We need the upper half of the chassis for a toy tracked loader. It joins the two tracks and carries the turning platform. Datum: the slew axis, with z = 0 in the seam to the lower half, x forward.

The lower half has four 3 mm pegs, 3.2 long, at (±18, ±22). The track frames have flat faces at y = ±31.5 that run past x = ±48; each has two 3 mm pegs, 3.2 long, at x = ±26, z = 5.5. The platform's drum, 42 across, rests at z = 14.5. Its spigot, 20 across, reaches down to z = 8.25 and carries a retaining disc there, 26 across and 3.2 thick. The platform turns endlessly by hand.

A child's push can tilt the platform with 2 N m and shove it sideways with 30 N. Everything gets wet. Stay below z = 25. Quantity: 60,000 a year.

The platform must turn freely yet not tip, so I give it two supports: a ring under the drum's rim and a collar round the spigot. The ring stands 2 mm above the roof, to z = 14.5. The collar's bore is 20.3 mm, for 0.3 mm of play, and its lower face is at z = 8.5, which leaves 0.25 mm over the retaining disc.

At this volume it is an ABS moulding, an open shell 12.5 mm deep with 1.5 mm walls. The waist is 54 mm long, and the sides spread to 93 mm where they lie on the track frames. The four ears there, beyond x = ±36.5, are single walls from y = ±30 to ±31.5, which draft thins to 1.2 mm at the top. Solid ears, 3.5 to 4 mm thick, would be over twice the wall: they would sink and hold up every shot while they cool. Each sloping wall turns square to its ear, which keeps the junction to 2.2 mm; at a slant it would be 2.8. Thin ears bend more easily than solid ones, but the frames press mainly on the 73 mm of box between them. I ask the lower half's designer for the same 1.5 mm ears, so that the outlines meet in the seam. The track pegs enter from the side, so a slide on each side cores their sockets, with pads behind the wall for depth.

Of the four sockets for the lower half, one is round. The other three are slots, 0.4 mm longer towards it, so that shrinkage doesn't keep the halves apart. Four low domes on the roof are decoration.

The part in CadQuery (millimetres):

```python
"""Chassis top."""

from math import atan2, degrees, hypot, radians, tan
import cadquery as cq

WALL = 1.5
DRAFT = 1.0
RIB_DRAFT = 0.7
COVE, RIB_COVE = WALL / 2, 0.5  # inside radii: between walls, and at the roots of ribs and posts
PLAY = 0.3  # on the diameter: running
LEAD = 0.3  # lead-in chamfer
PEG, PEG_LENGTH, BOSS, SLOT_PLAY = 3, 3.2, 5.4, 0.4
TRACK_Y = 43.5
FRAME_DEPTH = 12
CHASSIS_UP = 12.5
CHASSIS_Y = TRACK_Y - FRAME_DEPTH
CHASSIS_QUARTER = [(27, 17), (36.5, 28.1), (36.5, CHASSIS_Y - WALL, RIB_COVE), (46.5, CHASSIS_Y - WALL), (46.5, CHASSIS_Y)]  # its ear is a single wall
CHASSIS_ROOM = [(25.5, 17.6), (35, 28.7), (35, CHASSIS_Y - WALL)]
CHASSIS_POSTS = [(x, y) for x in (-18, 18) for y in (-22, 22)]
TRACK_PEG_X, TRACK_PEG_Z = 26, 5.5
DRUM_D, RING_HIGH = 42, 2
SPIGOT_D = 20
COLLAR_HIGH = 6


def both(half):
    """An outline from its right half."""
    return [*half, *[(-c[0], *c[1:]) for c in reversed(half)]]


def whole(quarter):
    return both([*[(x, -y, *r) for x, y, *r in reversed(quarter)], *quarter])


def inset(corners, d):
    """The corners of a counterclockwise outline, with each side moved in by d."""
    normals = []
    for a, b in zip(corners, [*corners[1:], corners[0]]):
        dx, dy = b[0] - a[0], b[1] - a[1]
        normals.append((-dy / hypot(dx, dy), dx / hypot(dx, dy)))
    points = []
    for corner, m, n in zip(corners, [normals[-1], *normals[:-1]], normals):
        k = d / (1 + m[0] * n[0] + m[1] * n[1])
        points.append((corner[0] + k * (m[0] + n[0]), corner[1] + k * (m[1] + n[1])))
    return points


def pad(corners, depth, draft=RIB_DRAFT):
    """An extrusion whose sides lean in by the draft as it goes; corners with a radius are inside corners."""
    sections = []
    for z in (0, depth):
        lean = z * tan(radians(draft))
        points = inset(corners, lean)
        wire = cq.Wire.makePolygon([cq.Vector(x, y, z) for x, y in points], close=True)
        rounded = [p for p, c in zip(points, corners) if len(c) == 3]
        if rounded:
            picked = [v for v in wire.Vertices() if any(hypot(v.X - x, v.Y - y) < 0.001 for x, y in rounded)]
            wire = wire.fillet2D(RIB_COVE + lean, picked)
        sections.append(wire)
    return cq.Workplane(obj=cq.Solid.makeLoft(sections, True))


def turned(profile):
    """A profile (radius, height) revolved about the z axis."""
    return cq.Workplane("XZ").polyline(profile).close().revolve(360, (0, 0, 0), (0, 1, 0))


def circles(z, over):
    """Picks the level circles at that height with more than that radius."""
    return lambda e: e.geomType() == "CIRCLE" and abs(e.Center().z - z) < 0.001 and e.radius() > over


top, r = CHASSIS_UP + RING_HIGH, (SPIGOT_D + PLAY) / 2
roof = CHASSIS_UP - WALL

# shell
room = pad(whole(CHASSIS_ROOM), roof).edges("not <Z").fillet(COVE)
chassis = pad(whole(CHASSIS_QUARTER), CHASSIS_UP).cut(room)

# posts from the wall to the seam: one round socket, and slots that point at it
posts = cq.Workplane("XY").pushPoints(CHASSIS_POSTS).circle(BOSS / 2).extrude(roof + 0.2, combine=False, taper=-DRAFT)
chassis = chassis.union(posts)
grip = PEG_LENGTH - LEAD
socket = turned([(0, 0), (PEG / 2, 0), (PEG / 2, grip), (PEG / 2 - 0.1, grip + 1), (PEG / 2 - 0.4, roof - 0.5), (0, roof - 0.5)]).val()
chassis = chassis.cut(cq.Workplane("XY").pushPoints(CHASSIS_POSTS).eachpoint(lambda loc: socket.moved(loc)))
x0, y0 = CHASSIS_POSTS[0]
for x, y in CHASSIS_POSTS[1:]:
    way = degrees(atan2(y - y0, x - x0))
    slot = cq.Workplane("XY", origin=(x, y, 0)).slot2D(PEG + SLOT_PLAY, PEG, way).extrude(PEG_LENGTH + 0.2)
    chassis = chassis.cut(slot)
chassis = chassis.edges().filter(circles(roof, BOSS / 2)).fillet(RIB_COVE)

# blocks and holes for the track's pegs
blocks = (
    cq.Workplane("XY", origin=(0, 0, CHASSIS_UP - 1))
    .workplane(invert=True)
    .rarray(2 * TRACK_PEG_X, 2 * (CHASSIS_Y - 2.25), 2, 2)
    .rect(6, 2.5)
    .extrude(CHASSIS_UP - 2.5, combine=False, taper=RIB_DRAFT)
)
chassis = chassis.union(blocks)
for y in (CHASSIS_Y, 4 - CHASSIS_Y):
    holes = (
        cq.Workplane("XZ", origin=(0, y, 0))
        .pushPoints([(-TRACK_PEG_X, TRACK_PEG_Z), (TRACK_PEG_X, TRACK_PEG_Z)])
        .circle(PEG / 2)
        .extrude(4, combine=False)
    )
    chassis = chassis.cut(holes)

# ring and collar
chassis = chassis.union(
    turned([(DRUM_D / 2 - 2, CHASSIS_UP - 0.5), (DRUM_D / 2, CHASSIS_UP - 0.5), (DRUM_D / 2 - 0.1, top), (DRUM_D / 2 - 1.9, top)])
)
chassis = chassis.union(
    turned([(0, top - COLLAR_HIGH), (r + WALL, top - COLLAR_HIGH), (r + WALL + 0.1, CHASSIS_UP - 0.5), (r + WALL, top - 0.5), (0, top - 0.5)])
)
chassis = chassis.edges().filter(lambda e: circles(roof, r)(e) or circles(CHASSIS_UP, r)(e)).fillet(RIB_COVE)
chassis = chassis.cut(
    cq.Workplane("XY", origin=(0, 0, top - COLLAR_HIGH)).circle(r).extrude(COLLAR_HIGH, combine=False, taper=-RIB_DRAFT)
)

# studs at the corners
stud = turned([(0, -0.5), (3, -0.5), (3, 0.8), (0, 1.4)]).edges("%CIRCLE").edges(">Z").fillet(0.7).val()
chassis = chassis.union(
    cq.Workplane("XY", origin=(0, 0, CHASSIS_UP)).rarray(62, 54, 2, 2).eachpoint(lambda loc: stud.moved(loc))
)

result = chassis
```
